- Grips one corner region of a stacking crate, under its rim and at its side.
- Datum: the crate's middle plane (x = 0) and the top of its rim (z = 0).
- Rim: outer face at x = 150, underside at z = -22. The crate's wall lies behind it at x = 138.
- Ribs on the wall leave 51 free along the crate's side.
- The jaw's lever is a 19 thick plate beside the hook. It has two 6.6 holes at x = 198, z = 86 and 66, and ends at z = 52.
- The jaw opens by at least 20.
- Loads: 250 N outward from the rim's face, and 210 N down from its underside.
- Knocks and wet crates. Four a gripper, 2,000 a year.

Both loads bend the hook the same way about the lower screw: 250 x 0.081 + 210 x 0.054 = 32 N m. In a 24 x 12.7 mm shank that gives 26 MPa, far below the yield of S235. The spare strength is for knocks. Steel also resists the wear of the rim better than aluminium.

The whole shape is flat, so it is laser-cut from 12.7 mm plate, tapped, tumbled and painted. That plate is thin enough to pass between the crate's ribs.

The lip reaches in to x = 139, which puts 11 mm under the rim and leaves 1 mm to the wall. A jaw that opens by 20 mm clears it. The lip is 12 mm deep at its tip. Above it a 14 mm high face clamps the rim's side, and the inner corner is cut almost sharp, so that the rim seats fully.

The M6 threads go right through the hook, so the screws come in from the lever and no nuts are needed.

The part in OpenSCAD (millimetres):

```openscad
// Jaw hook, drawn flat. x is the brief's x, y is the brief's z less 460, so the rim's top lies at y = -460, and z runs through the plate.

$fn = 180;
eps = 0.5;

THIN_PLATE = 12.7;
HOOK_SCREWS = [[198, -374], [198, -394]];
SCREW_M = 6;
CRATE = [300, 400, 150];
CRATE_TOP = -460;
CRATE_RIM = 22;
LEDGE = CRATE_TOP - CRATE_RIM;
// the tip lies under the rim, and the face clamps its side
HOOK_TIP = CRATE[0] / 2 - 11;
HOOK_FACE = CRATE[0] / 2;
// [x, y, corner radius]
HOOK_OUTLINE = [
    [186, -362, 5],
    [210, -362, 5],
    [210, -432, 50],
    [178, LEDGE - 16, 24],
    [HOOK_TIP, LEDGE - 12, 4],
    [HOOK_TIP, LEDGE, 1],
    [HOOK_FACE, LEDGE, 0.5],
    [HOOK_FACE, LEDGE + 14, 2],
    [169, LEDGE + 14, 8],
    [186, -428, 40]
];

function xy(p) = [p[0], p[1]];
function unit(v) = v / norm(v);

// The arc that rounds corner p, between its neighbours a and b.
function corner(a, p, b, r) =
    let (
        u = unit(a - p),
        v = unit(b - p),
        half = acos(u * v) / 2,
        centre = p + unit(u + v) * r / sin(half),
        start = p + u * r / tan(half) - centre,
        from = atan2(start[1], start[0]),
        sweep = sign(cross(-u, v)) * (180 - 2 * half),
        steps = max(2, ceil($fn * abs(sweep) / 360))
    )
    [for (i = [0 : steps])
        let (t = from + sweep * i / steps)
        centre + r * [cos(t), sin(t)]];

// A closed outline through points [x, y, corner radius].
module outline(points) {
    n = len(points);
    polygon([
        for (i = [0 : n - 1])
            each corner(xy(points[(i + n - 1) % n]), xy(points[i]),
                        xy(points[(i + 1) % n]), points[i][2])
    ]);
}

module tapped(points, m, depth) {
    for (p = points)
        translate([p[0], p[1], -eps])
            cylinder(d = m, h = depth + 2 * eps);
}

difference() {
    linear_extrude(THIN_PLATE)
        outline(HOOK_OUTLINE);
    tapped(HOOK_SCREWS, SCREW_M, THIN_PLATE);
}
```
